In a small robot's suspension, each arm swings between two steel plates. An M8 bolt runs through the plates, and this part sits on the bolt between them as the journal.

- Plates: 92 mm apart as drawn, but welded, so up to 1 mm off either way. Shims of up to 1 mm at each end are allowed.
- Arm: 88.8 mm wide, with a plastic bush of 12 mm bore and 12 mm length pressed into each end. Each bush has a 1 mm flange outside the arm.
- The arm must swing freely with 0.2 mm of end play, however hard the bolt is tightened.
- Load: up to 3.5 kN across the pivot, in a bump with side force.
- Spray and salt, no greasing.
- Eight per robot, 480 a year. Two of the eight carry a damper's eye between spacers instead of an arm, with up to 1.7 kN in the middle.

If the bolt pulled the plates onto the bushes, every weld error would end up as a stiff or loose arm. So the bolt clamps this sleeve instead, and the sleeve's length sets the play: 88.8 for the arm, 2 for the flanges and 0.2 for the play make 91 mm. Shims fill the rest of the fork.

But the bolt also squeezes the sleeve. The usual 25 N m pull an M8 with about 15.6 kN; over 60 mm2 that is 260 MPa, which shortens the sleeve by 0.12 mm. An arm 88.8 mm wide would be left with 0.08 mm of play, not 0.2. A longer sleeve wouldn't go into a fork that is welded 1 mm too narrow, at 91 mm. So the arm's designer is asked for a width of 88.68 mm instead: with 2 for the flanges and 0.2 for the play, that makes the squeezed sleeve's 90.88 mm. Until the arm is that narrow, its play at 25 N m stays at 0.08 mm, which is too little. No bolt is tightened beyond 25 N m.

The outside is 12 mm, to suit the bushes. Ground bar already has that size and finish, so the lathe only faces the ends and drills. Stainless 303 cuts easily and rusts far less than plain steel under a dry bush.

The 8.2 mm bore lets the M8 bolt slide through and leaves a 1.9 mm wall. The dampers load it worst, in the middle: 1.7 kN x 92 mm / 4 = 39 N m. Over 133 mm3 that is 294 MPa, even without the bolt's help; cold-drawn bar yields at about 400. But on one side the clamping adds its 260 MPa, 554 in all, so at 25 N m a damper's sleeve can yield in a bump. So the dampers' two bolts are tightened to 10 N m only. That adds 104 MPa, and as the 20 mm wide eye spreads its load, the bending is 263: 367 MPa together. Chamfers of 0.3 mm spare the bushes as it is pushed in.

The model, in CadQuery:

```python
"""Pivot sleeve."""

import cadquery as cq

BUSH = (12, 14, 20, 12, 1)
SLEEVE_BORE = 8.2
PIVOT_SLEEVE = 91  # 90.88 under a bolt at 25 N m, the most allowed; a damper's bolt gets 10 N m

result = (
    cq.Workplane("XY")
    .circle(BUSH[0] / 2)
    .circle(SLEEVE_BORE / 2)
    .extrude(PIVOT_SLEEVE)
    .faces("<Z or >Z")
    .edges()
    .chamfer(0.3)
)
```
